- Job: joins the pull rod of a robot arm's spring balancer to the swinging lower arm. 1,000 a year.
- Datum: the centre of the joint's bearing, with the pin's axis across the rod.
- Bearing: a sealed spherical roller bearing, 40 × 80 × 28 mm, centred on the datum. The eye carries its outer ring and must keep it from wandering sideways.
- Pin and spacers: a 40 mm pin passes through, with a 48 mm spacer on each side of the inner ring. The eye must not touch them.
- Lugs: the eye swings between two cast lugs 50 mm apart, centred on the datum. Between them, the arm's cast hub comes within 55 mm of the datum.
- Rod: 60 mm across, its shoulder 95 mm from the datum. Beyond the shoulder stands an M27 × 2 stud 36 mm long, the first 6 mm of it a relief. It must not work loose.
- Load: always a pull, 26 to 47 kN, while the arm swings through 150°.
- Indoors, dusty, 5 to 40 °C.

The load is a pull that rises and falls with every swing, so I want sound steel round the bearing: C45, forged lying flat, with about 7° of draft on the rim. At 1,000 a year the die is worth having. Only the two flat faces, the rod's seat and the holes are machined.

The eye is 40 mm wide, which leaves 5 mm to each lug. Its rim is 106 mm across at the parting line. That leaves only about 2 mm to the arm's hub, and both surfaces are rough: the casting can be out by 2 mm and the forging by 1 mm, so they could rub. The rim as drawn is too big. It must come down to 102 mm, which leaves 4 mm, and the flash must be ground flush all round it. The two sides of the ring give about 980 mm² together, so 47 kN makes 48 MPa of direct tension, before bending. With the rim at 102 mm, they give about 820 mm² and 57 MPa.

The bearing is pressed in from one side, 0.04 mm tight, against a shoulder with a 73 mm opening that clears the spacer. A groove 83.5 mm across takes a circlip on the other side.

The shank tapers to the rod's seat, 95 mm from the centre. Its M27 × 2 thread is 40 mm deep, so the 36 mm stud doesn't bottom before the shoulder seats. An M8 cross hole takes a set screw that locks the stud.

CAD program (build123d, mm):

```python
"""Rod eye."""

import math
from typing import NamedTuple
from build123d import *

class Seat(NamedTuple):
    """A milled face, bore or recess: its floor lies at level, and it opens toward face."""
    face: str
    level: float
    outline: list
    height: float
    land: float  # how far the cut reaches in from the outline
    mouth: float = None  # the level of its lead-in chamfer


class Bore(NamedTuple):
    """A drilled hole."""
    at: Vector
    along: Vector
    d: float
    depth: float
    tap: float = 0
    tap_depth: float = 0
    ream: bool = False


def polar(radius, angle, at=(0, 0)):
    return at[0] + radius * math.cos(math.radians(angle)), at[1] + radius * math.sin(math.radians(angle))


def point(axis, u, v, h):
    return Vector({"x": (h, u, v), "y": (u, h, v), "z": (u, v, h)}[axis[-1]])


def way(face):
    return point(face, 0, 0, -1 if face[0] == "-" else 1)


def heading(a, b):
    return math.degrees(math.atan2(b[1] - a[1], b[0] - a[0]))


def disc(d, at=(0, 0)):
    return [(*at, d / 2)]


def corners(points):
    """The outline of a polygon (u, v) or (u, v, corner radius)."""
    if sum(a[0] * b[1] - b[0] * a[1] for a, b in zip(points, points[1:] + points[:1])) < 0:
        points = points[::-1]
    circles = []
    for before, p, after in zip(points[-1:] + points, points, points[1:] + points[:1]):
        turn = (heading(p, after) - heading(before, p) + 180) % 360 - 180
        radius = math.copysign(p[2], turn) if len(p) > 2 else 0
        circles.append((*polar(radius / math.cos(math.radians(turn / 2)), heading(before, p) + turn / 2 + 90, p), radius))
    return circles


def oblong(u0, u1, v0, v1, r=0):
    return [(u0 + r, v0 + r, r), (u1 - r, v0 + r, r), (u1 - r, v1 - r, r), (u0 + r, v1 - r, r)]


def inset(outline, by):
    return [(u, v, r - by) for u, v, r in outline]


def outward(face, level, by):
    return level + by if face[0] == "+" else level - by


def round_seat(face, level, d, height, core=0, at=(0, 0)):
    return Seat(face, level, disc(d, at), height, (d - core) / 2)


def fit_seat(face, level, d, height, core=0, at=(0, 0), air=0):
    """A bore with a lead-in; under a face that stays as cast, its cut begins in the air."""
    return round_seat(face, level, d, height + air, core, at)._replace(mouth=outward(face, level, height))


STOCK = 3  # on cast and forged faces that are machined
FORGE_DRAFT = 0.12
PRESS = 0.04  # off the bore that the bearing is pressed into
LEAD_IN = 0.8
REAM_STOCK = 0.5
PITCH = {3: 0.5, 4: 0.7, 5: 0.8, 6: 1, 8: 1.25, 10: 1.5, 12: 1.75, 16: 2, 20: 1.5, 24: 3, 27: 2}
TAP_DRILL = {3: 2.5, 4: 3.3, 5: 4.2, 6: 5, 8: 6.8, 10: 8.5, 12: 10.2, 16: 14, 20: 18.5, 24: 21, 27: 25}
ROD_STUD = 27
EYE_SHANK = 95
EYE_BEARING, EYE_OUTSIDE, EYE_WIDTH = (40, 80, 28), 104, 40
CIRCLIP_GROOVE = (83.5, 2.65)
EYE_LOCK = (20 - EYE_SHANK, 10)  # place and length of the set screw on the rod's stud


def belt(outline):
    """For each circle: where the belt runs on to it, the middle of its arc, and where the belt leaves it."""
    normals = [heading(a, b) - math.degrees(math.acos((a[2] - b[2]) / math.dist(a[:2], b[:2]))) for a, b in zip(outline, outline[1:] + outline[:1])]
    arcs = []
    for circle, on, off in zip(outline, normals[-1:] + normals, normals):
        sweep = (off - on) % 360 if circle[2] >= 0 else -((on - off) % 360)
        arcs.append([polar(circle[2], a, circle) for a in (on, on + sweep / 2, off)])
    return arcs


def loop(outline, lay):
    """The outline as a wire; lay sets each (u, v) in space."""
    if len(outline) == 1:
        u, v, r = outline[0]
        centre, across, up = lay(u, v), lay(u + 1, v), lay(u, v + 1)
        return Wire.make_circle(r, Plane(centre, across - centre, (across - centre).cross(up - centre)))
    arcs, edges = [[lay(*p) for p in arc] for arc in belt(outline)], []
    for arc, following in zip(arcs, arcs[1:] + arcs[:1]):
        if (arc[0] - arc[2]).length > 1e-6:
            edges.append(Edge.make_three_point_arc(*arc))
        edges.append(Edge.make_line(arc[2], following[0]))
    return Wire(edges)


def softened(solid, axis, ends):
    """Rounds the rims at the given (level, radius)."""
    for level, radius in ends:
        if radius:
            solid = solid.fillet(radius, [e for e in solid.edges() if all(abs((e @ t).dot(way(axis)) - level) < 1e-4 for t in (0, 0.5, 1))])
    return solid


def pad(axis, outline, start, end, rounds=(0, 0)):
    """An outline extruded along an axis, its rims rounded."""
    solid = Solid.extrude(Face(loop(outline, lambda u, v: point(axis, u, v, start))), way(axis) * (end - start))
    return softened(solid, axis, zip((start, end), rounds))


def lofted(axis, levels, rounds=(0, 0), ruled=True):
    """A loft through (level, outline), its rims rounded."""
    solid = Solid.make_loft([loop(outline, lambda u, v: point(axis, u, v, h)) for h, outline in levels], ruled=ruled)
    return softened(solid, axis, zip((levels[0][0], levels[-1][0]), rounds))


def drafted(axis, outline, levels, rounds=(0, 0)):
    """A loft through (level, inset) of one outline."""
    return lofted(axis, [(h, inset(outline, by)) for h, by in levels], rounds)


def turned(axis, profile, at=(0, 0)):
    section = Face(loop(corners(profile), lambda r, h: point(axis, at[0] + r, at[1], h)))
    return Solid.revolve(section, 360, Axis(point(axis, *at, 0), way(axis)))


def sleeve(axis, inside, outside, start, end, at=(0, 0)):
    return turned(axis, [(inside / 2, start), (outside / 2, start), (outside / 2, end), (inside / 2, end)], at)


def cut(solids):
    add(solids, mode=Mode.SUBTRACT)


def mill(seats):
    tools = []
    for s in seats:
        axis, top, (u, v, r) = s.face[1], outward(s.face, s.level, s.height), s.outline[0]
        tools.append(sleeve(axis, 2 * (r - s.land), 2 * r, s.level, top, (u, v)) if len(s.outline) == 1 else pad(axis, s.outline, s.level, top))
        if s.mouth is not None:
            tools.append(turned(axis, [(r - 1, outward(s.face, s.mouth, -LEAD_IN - 1)), (r + LEAD_IN, s.mouth), (r - 1, s.mouth)], (u, v)))
    if tools:
        cut(tools)


def drill(bores):
    tools = []
    for b in bores:
        mouth = [(b.tap / 2, 0), (b.tap / 2, b.tap_depth), (b.d / 2, b.tap_depth)] if b.tap else [(b.d / 2, 0)]
        floor = [((b.d - REAM_STOCK) / 2, b.depth), (0, b.depth + 0.3 * (b.d - REAM_STOCK))] if b.ream else [(0, b.depth + 0.3 * b.d)]
        tools.append(Plane(b.at, z_dir=b.along).location * turned("z", [(0, 0), *mouth, (b.d / 2, b.depth), *floor]))
    if tools:
        cut(tools)


def thread(at, along, size, depth):
    return Bore(Vector(at), Vector(along), TAP_DRILL[size], depth + 2 * PITCH[size], size, depth)


def threads(face, level, spots, size, depth):
    return [thread(point(face, *spot, level), -way(face), size, depth) for spot in spots]


EYE_OUTLINE = [(0, 0, EYE_OUTSIDE / 2 + 1), (8 - EYE_SHANK - STOCK, 19, 8), (8 - EYE_SHANK - STOCK, -19, 8)]
EYE_FACES = [*[Seat(face, outward(face, 0, EYE_WIDTH / 2), inset(EYE_OUTLINE, -3), STOCK + 1, EYE_OUTSIDE / 2) for face in ("+z", "-z")], Seat("-x", -EYE_SHANK, oblong(-30, 30, -24, 24, 1), STOCK + 1, 24)]
EYE_SEATS = [fit_seat("+z", -EYE_BEARING[2] / 2, EYE_BEARING[1] - PRESS, (EYE_WIDTH + EYE_BEARING[2]) / 2), round_seat("+z", -EYE_WIDTH / 2 - 1, 73, (EYE_WIDTH - EYE_BEARING[2]) / 2 + 1)]
EYE_GROOVE = round_seat("+z", EYE_BEARING[2] / 2, *CIRCLIP_GROOVE)
EYE_HOLES = threads("-x", -EYE_SHANK, [(0, 0)], ROD_STUD, 40) + threads("+y", 34, [(EYE_LOCK[0], 0)], 8, 24)


def rod_eye_forging():
    half = EYE_WIDTH / 2 + STOCK
    with BuildPart() as forging:
        add(drafted("z", EYE_OUTLINE, [(-half, FORGE_DRAFT * half), (0, 0), (half, FORGE_DRAFT * half)], (3, 3)))
    return forging.part


with BuildPart() as eye:
    add(rod_eye_forging())
    mill([*EYE_FACES, *EYE_SEATS, EYE_GROOVE])
    drill(EYE_HOLES)

result = eye.part
```
